On a drone's gimbal, this arm hangs from the pan motor and carries the roll motor behind the camera. Datum: the pan motor's lower face, on its axis; y away from the camera, z up; mm.

- Both motors are 29 across, with four M2 threads at ±7.07 by ±7.07.
- The roll motor's base bolts on at y = 41.5, its axis along y at z = -58. The motor is 23 long and points toward the camera. Its shaft end needs an 8 hole.
- Pan is 90° each way. Two fixed posts, 6 across, stand at x = ±13, y = 14.5 when the pan is centred, and reach down to z = -2. The arm must meet them just past each end.
- In front of the pan axis the camera's bracket sweeps to 34 from the roll axis.
- A heavy landing puts 10 N downward at y = -8.
- Leads are tied along the arm. 50 a year.

The camera must not nod, so the arm is one piece of 6061, milled from a block, with no joint between the motors.

Two 4 mm pads, 20 mm wide, take the motors. Between them the arm narrows to 10 mm, which leaves the upper screws' heads free on either side and gives the leads a bar to be tied to. It drops 22 mm as an 8 mm thick neck, clear of the camera's bracket, then slants back over the roll motor with 2.5 mm to spare. The neck has a 6 x 13 mm slot.

The weakest place is just above the roll motor's pad, 10 x 4 mm: 10 N × 51.5 mm / 26.7 mm³ = 19 MPa.

The upper pad runs forward to y = -15.5 as a nose. Its flanks, 10 mm from the centre line, meet the posts at 96° of pan, 6° past the working range.

CAD program (FreeCAD, mm):

```python
"""Yaw arm. Origin on the yaw motor's bell; +y points away from the camera."""

import math
import FreeCAD as App
import Part
from FreeCAD import Vector

M2_CLEAR = 2.2
DAMPER_Z = 152
DAMPER_T = 1.5
DAMPER_GAP = 8.5
CAN_D = 29
CAN_H = 23
CAN_PCD = 20
ROLL_Z = 81
PAD_W, PAD_T, NECK_W, NECK_T, NECK_DROP, NECK_SLOT, YAW_CORNER = 20, 4, 10, 8, 22, (6, 13), 3
PAD_NOSE = 15.5
ROLL_ARM_T = 2.5
ROLL_ARM_Y = 16
SHAFT_HOLE = 8
DAMPER_TOP_Z = DAMPER_Z + DAMPER_T + DAMPER_GAP
YAW_ARM_Z = DAMPER_TOP_Z - CAN_H
ROLL_PAD_Y = ROLL_ARM_Y + ROLL_ARM_T + CAN_H
CAN_HOLES = [(CAN_PCD / 2 * math.cos(math.radians(a)), CAN_PCD / 2 * math.sin(math.radians(a))) for a in (45, 135, 225, 315)]
SIDES = (1, -1)
YAW_DROP = YAW_ARM_Z - ROLL_Z
NECK_SLOT_Z = -PAD_T - 2.5 - NECK_SLOT[1] / 2


def yaw_arm_blank():
    back, neck, knee = ROLL_PAD_Y + PAD_T, NECK_T / 2, -YAW_DROP + CAN_D / 2 + 2.5
    points = [(-PAD_NOSE, 0), (-PAD_NOSE, -PAD_T), (-neck, -PAD_T), (-neck, -NECK_DROP), (ROLL_PAD_Y, knee), (ROLL_PAD_Y, -YAW_DROP - PAD_W / 2), (back, -YAW_DROP - PAD_W / 2),
              (back, knee + 6), (neck, -NECK_DROP + 4), (neck, -PAD_T), (PAD_W / 2, -PAD_T), (PAD_W / 2, 0)]
    side = Part.makePolygon([Vector(-PAD_W / 2, y, z) for y, z in points + points[:1]])
    blank = Part.Face(side).extrude(Vector(PAD_W, 0, 0))
    corners = []
    for e in blank.Edges:
        c = e.CenterOfMass
        # edges across the arm have their middle at x = 0
        if abs(c.x) < 1e-4 and (abs(abs(c.y) - neck) < 1e-4 or abs(c.z - knee) < 7):
            corners.append(e)
    return blank.makeFillet(YAW_CORNER, corners)


def neck_slot():
    r, depth = NECK_SLOT[0] / 2, NECK_T / 2 + YAW_CORNER
    top = NECK_SLOT_Z + NECK_SLOT[1] / 2 - r
    bottom = NECK_SLOT_Z - NECK_SLOT[1] / 2 + r
    a, b = Vector(r, -depth, bottom), Vector(r, -depth, top)
    c, d = Vector(-r, -depth, top), Vector(-r, -depth, bottom)
    wire = Part.Wire([
        Part.LineSegment(a, b).toShape(),
        Part.Arc(b, Vector(0, -depth, top + r), c).toShape(),
        Part.LineSegment(c, d).toShape(),
        Part.Arc(d, Vector(0, -depth, bottom - r), a).toShape(),
    ])
    return Part.Face(wire).extrude(Vector(0, 2 * depth, 0))


arm = yaw_arm_blank()

# the arm is slimmer than its two pads
relief_h = YAW_DROP - PAD_T - PAD_W / 2
for sx in SIDES:
    x = sx * (NECK_W + PAD_W) / 2 - PAD_W / 2
    arm = arm.cut(Part.makeBox(PAD_W, 3 * ROLL_PAD_Y, relief_h, Vector(x, -1.5 * ROLL_PAD_Y, -PAD_T - relief_h)))

arm = arm.cut(neck_slot())

for x, y in CAN_HOLES:
    arm = arm.cut(Part.makeCylinder(M2_CLEAR / 2, 2 * PAD_T, Vector(x, y, -PAD_T)))
for x, z in CAN_HOLES:
    arm = arm.cut(Part.makeCylinder(M2_CLEAR / 2, PAD_T, Vector(x, ROLL_PAD_Y, z - YAW_DROP), Vector(0, 1, 0)))
# room for the roll motor's shaft end
arm = arm.cut(Part.makeCylinder(SHAFT_HOLE / 2, PAD_T, Vector(0, ROLL_PAD_Y, -YAW_DROP), Vector(0, 1, 0)))

result = arm.removeSplitter()
Part.show(result)
```
